The trays of a waiter robot are screwed up against the ends of its two arm tubes from below. A thin tube can't hold those threads, so something inside it has to.

Datum: the tube's open end, distances going into the tube.

- Tube: 25 outside, 20 inside, level.
- Tray frame: M6 screws at 32 and 66.
- A spacer between tube and frame: M4 screw at 49, which also holds this part during assembly.
- The hand's cover: M4 screw at 8.
- All four screws come straight up from below, through clearance holes in the tube.
- With a guest leaning on the tray, one M6 screw pulls with up to 550 N.
- The fitter must be able to stop the part at the right depth and turn its threads into line with the holes.
- 200 a year; indoors.

A round plug fills the tube and gives the screws a full diameter of thread. It is turned from 6061 bar to 19.7, which slides into the 20 mm bore, and is 80 long, so it ends 14 beyond the last screw. A 1 mm chamfer helps it in.

The threads go right across: M6 at 32 and 66, M4 at 8 and 49. With 16 mm of thread in aluminium, 550 N on an M6 is a small load. As the screws pull the bar down onto the tube's wall, the tube is clamped between bar and spacer and isn't squeezed flat.

A head, 25 across and 4 thick, stops against the tube's end and sets the depth. Two flats, 21 apart and parallel to the threads, show their direction and take a spanner. The threads are tapped in a jig, so their pitch matches the holes in the tube.

CAD program (CadQuery, mm):

```python
"""Tray bar. It plugs into the arm tube up to its head, whose flats stand upright, and takes the screws of tray and hand"""

import cadquery as cq

TUBE_D = 25
TUBE_WALL = 2.5
COLUMN = 40
SHOULDER_T = 6
SHOULDER_X = COLUMN / 2 + SHOULDER_T  # where the flange of an arm bears on the column
TUBE_X, TUBE_Z, SHOULDER_Z = 228, 848, 1110
TUBE_PATH = ((SHOULDER_X + 1, 0, SHOULDER_Z), (145, 0, SHOULDER_Z), (TUBE_X, 0, 949), (TUBE_X, 0, TUBE_Z), (TUBE_X, -424, TUBE_Z))
HAND_SCREW_Y = -416
TRAY_SCREW_Y, TRAY_BAR_L, TRAY_BAR_HEAD, TRAY_BAR_FLATS = (-358, -392), 80, (25, 4), 21

SADDLE_Y = sum(TRAY_SCREW_Y) / 2
TRAY_BAR_D = TUBE_D - 2 * TUBE_WALL - 0.3
TRAY_BAR_TAPS = [((0, y - TUBE_PATH[-1][1]), m) for y, m in ((TRAY_SCREW_Y[0], 6), (TRAY_SCREW_Y[1], 6), (SADDLE_Y, 4), (HAND_SCREW_Y, 4))]

head = (
    cq.Workplane("XY")
    .circle(TRAY_BAR_HEAD[0] / 2)
    .extrude(-TRAY_BAR_HEAD[1])
    .intersect(cq.Workplane("XY").rect(TRAY_BAR_FLATS, 2 * TRAY_BAR_HEAD[0]).extrude(-TRAY_BAR_HEAD[1]))
)
bar = (
    cq.Workplane("XY")
    .circle(TRAY_BAR_D / 2)
    .extrude(TRAY_BAR_L)
    .faces(">Z")
    .edges()
    .chamfer(1)
    .union(head)
)

front = cq.Workplane("XZ", origin=(0, -TRAY_BAR_D / 2, 0))
for point, m in TRAY_BAR_TAPS:
    bar = bar.copyWorkplane(front).pushPoints([point]).hole(m)

result = bar
```
